To change a burst balloon, a child pulls a round holder out of a toy's base. The holder offers little to grip, and the new balloon can slip round on it. One add-on part should cure both. Millimetres from the holder's axis; heights above the table.
- Holder: top face at 25.2. A mortise 9.2 wide and 3.4 deep front to back, centred 19 ahead of the axis, goes down to 18.4, where it widens to a pocket 10.4 wide, open below at 16.
- Balloon, soft: radius 18.5 at height 23, 24 at 28, about 36 at 42 to 45.
- Pull to release the holder: about 10 N, by fingertips.
- Torque on the balloon: 0.07 N m.
- Fitted once, at the factory, from above, without tools.
- Needed: 200,000 a year.

The balloon leans outward over the holder's front, so the grip leans with it, at 43° from upright. A 3 mm thick crossbar spreads to a flat head at each side, 22 mm from the middle, and fingertips hook under these to pull the holder up. Above the bar is a short open tube.

The foot is 14.6 mm wide and reaches inward to 17.3 mm from the axis. The balloon would fill that space, so the foot dents it, and the dent keys it against turning. Sharp edges there could burst it, so the foot's upper and inner edges and corners are rounded to 0.7 mm, and the tool parts below them, so that no flash stands on the rounds. The holder's wall behind the mortise stands 1.2 mm further in, 16.1 mm from the axis, and has a sharp top edge that the balloon can press on too. The holder's designer is asked to round that edge to 0.7 mm; the round ends 16.8 mm from the axis, clear of the foot.

The tenon is 9 × 3.2 mm and split into a core and two 1.4 mm hooks with 0.5 mm barbs. The hooks bend 0.4 mm once, on the way in: 1.5 × 1.4 × 0.4 / 6.7² = 1.9 %, which ABS allows. The barbs' upper faces are flat, so the pull that frees the holder doesn't draw the cleat out. The whole piece is moulded with the tool opening along the tube, so it needs no slides.

The part in build123d (millimetres):

```python
"""Cleat."""

from math import cos, radians, sin, tan
from build123d import *

DRAFT = 1
FINE_DRAFT = 0.6
RELIEF = 0.5  # how far the tenon runs up into the foot
SIDES = {"left": 1, "right": -1}
HOLDER_TOP_Z = 25.2
SLIT = 1
CLEAT_Y, TENON_W, TENON_T, TENON_Z, HOOK_T, HOOK_BARB, HOOK_Z = -19, 9, 3.2, 16.3, 1.4, 0.5, 18.3
CLEAT_BACK_Y, CLEAT_LEAN, CLEAT_T = -21.5, 43, 3
CLEAT_BAR_Z, CLEAT_HEAD_X, CLEAT_EYE_Z, CLEAT_EYE_D, CLEAT_EYE_Y = 35.6, 22, 47, 10.6, -47.5
FOOT_W, FOOT_L, FOOT_Y, FOOT_EDGE_R = 14.6, 9.2, -17.3, 0.7  # sharp edges could burst the balloon


def slope(angle):
    return tan(radians(angle))


def mirrored(half):
    """A whole outline from its +x half."""
    return half + [(-x, y, r) for x, y, r in reversed(half) if x]


def outline(corners, inset=0):
    """A polygon with rounded corners, drawn in by inset."""
    with BuildSketch() as sketch:
        Polygon(*[corner[:2] for corner in corners], align=None)
        for x, y, radius in corners:
            if radius:
                fillet(sketch.vertices().sort_by_distance((x, y, 0))[0], radius)
        if inset:
            offset(amount=-inset, kind=Kind.INTERSECTION)
    return sketch.sketch


def cleat_back(ahead=0):
    """The leaning plane on which the cleat lies against the balloon; its normal points forward and down."""
    return Plane((0, CLEAT_BACK_Y, HOLDER_TOP_Z + 0.5), (1, 0, 0), (0, -cos(radians(CLEAT_LEAN)), -sin(radians(CLEAT_LEAN)))).offset(ahead)


def leaning(front_view, thickness):
    """A layer on the cleat's leaning plane, drawn from its front view."""
    with BuildPart() as layer:
        with BuildSketch(Plane.XZ.offset(-CLEAT_BACK_Y - 4.5)):
            add(front_view)
        extrude(amount=40, taper=FINE_DRAFT)
        split(bisect_by=cleat_back(), keep=Keep.TOP)
        split(bisect_by=cleat_back(thickness), keep=Keep.BOTTOM)
    return layer.part


low = HOLDER_TOP_Z + 0.6
stem = outline(mirrored([(6.5, low, 0), (7, CLEAT_BAR_Z - 3.5, 0), (9.5, CLEAT_BAR_Z - 2.6, 0), (9.5, CLEAT_BAR_Z + 1.6, 0), (6.8, CLEAT_BAR_Z + 2.6, 2), (4.6, CLEAT_EYE_Z - 2, 0)]))
with BuildSketch() as bar:
    with Locations((0, CLEAT_BAR_Z - 0.5)):
        Rectangle(2 * CLEAT_HEAD_X, 5.6)
with BuildSketch() as toes:
    with Locations((0, CLEAT_BAR_Z - 6.4)):
        RectangleRounded(21, 3.6, 1)
with BuildSketch() as beads:
    with Locations((0, CLEAT_BAR_Z - 1)):
        Rectangle(2 * CLEAT_HEAD_X, 1.8)
    with Locations((0, CLEAT_BAR_Z - 5.5)):
        Rectangle(6.5, 5)
with BuildSketch() as heads:
    with Locations(*[(s * CLEAT_HEAD_X, CLEAT_BAR_Z - 1.5) for s in SIDES.values()]):
        RectangleRounded(3.8, 14, 1.2)
with BuildPart() as cleat:
    add([leaning(stem, CLEAT_T - 0.4), leaning(bar.sketch, CLEAT_T), leaning(toes.sketch, CLEAT_T - 0.8), leaning(beads.sketch, CLEAT_T + 0.7), leaning(heads.sketch, CLEAT_T + 1.4)])
    # Eye, with its six-sided collar
    with BuildPart():
        with BuildSketch(Plane.XZ.offset(-CLEAT_EYE_Y)):
            with Locations((0, CLEAT_EYE_Z)):
                Circle(CLEAT_EYE_D / 2 - 0.5)
        extrude(amount=-16, taper=-DRAFT)
        with BuildSketch(Plane.XZ.offset(-CLEAT_EYE_Y - 1.2)):
            with Locations((0, CLEAT_EYE_Z)):
                RegularPolygon(CLEAT_EYE_D / 2, 6, major_radius=False)
        extrude(amount=-14.8, taper=-DRAFT)
        split(bisect_by=cleat_back(), keep=Keep.TOP)
    with BuildSketch(Plane.XZ.offset(-CLEAT_EYE_Y)):
        with Locations((0, CLEAT_EYE_Z)):
            Circle(CLEAT_EYE_D / 2 - 1.9)
    extrude(amount=-16, taper=-DRAFT, mode=Mode.SUBTRACT)
    # Foot, rounded where the balloon presses on it, and the tenon between two barbed hooks
    with BuildPart() as foot:
        # Its sides narrow inward, so that the tool parts below the rounded edges
        with BuildSketch(Plane.XY.offset(HOLDER_TOP_Z - 1)):
            add(outline(mirrored([(FOOT_W / 2 + FOOT_L * slope(DRAFT), FOOT_Y - FOOT_L, 0), (FOOT_W / 2, FOOT_Y, 0)])))
        extrude(amount=5)
        split(bisect_by=Plane((0, FOOT_Y, HOLDER_TOP_Z), z_dir=(0, slope(DRAFT), 1)), keep=Keep.TOP)
        split(bisect_by=Plane((0, CLEAT_Y, HOLDER_TOP_Z + 1.5), z_dir=(0, slope(3), 1)), keep=Keep.BOTTOM)
        upper = foot.faces().sort_by(Axis.Z)[-1].edges().sort_by(Axis.Y)[1:]
        inner = foot.edges().filter_by(Axis.Z).sort_by(Axis.Y)[-2:]
        fillet([*upper, *inner], FOOT_EDGE_R)
    edge, slit = TENON_W / 2, TENON_W / 2 - HOOK_T
    half = [(slit - SLIT - 0.4, TENON_Z), (slit - SLIT, TENON_Z + 0.4), (slit - SLIT, HOLDER_TOP_Z - 0.2), (slit, HOLDER_TOP_Z - 0.2), (slit, TENON_Z), (edge - 0.2, TENON_Z),
            (edge + HOOK_BARB, HOOK_Z - 0.7), (edge + HOOK_BARB, HOOK_Z), (edge, HOOK_Z), (edge, HOLDER_TOP_Z + RELIEF)]
    with BuildSketch(Plane.XZ.offset(-CLEAT_Y)):
        add(outline(mirrored([(x, z, 0) for x, z in half])))
    extrude(amount=TENON_T / 2, both=True)

result = cleat.part
```
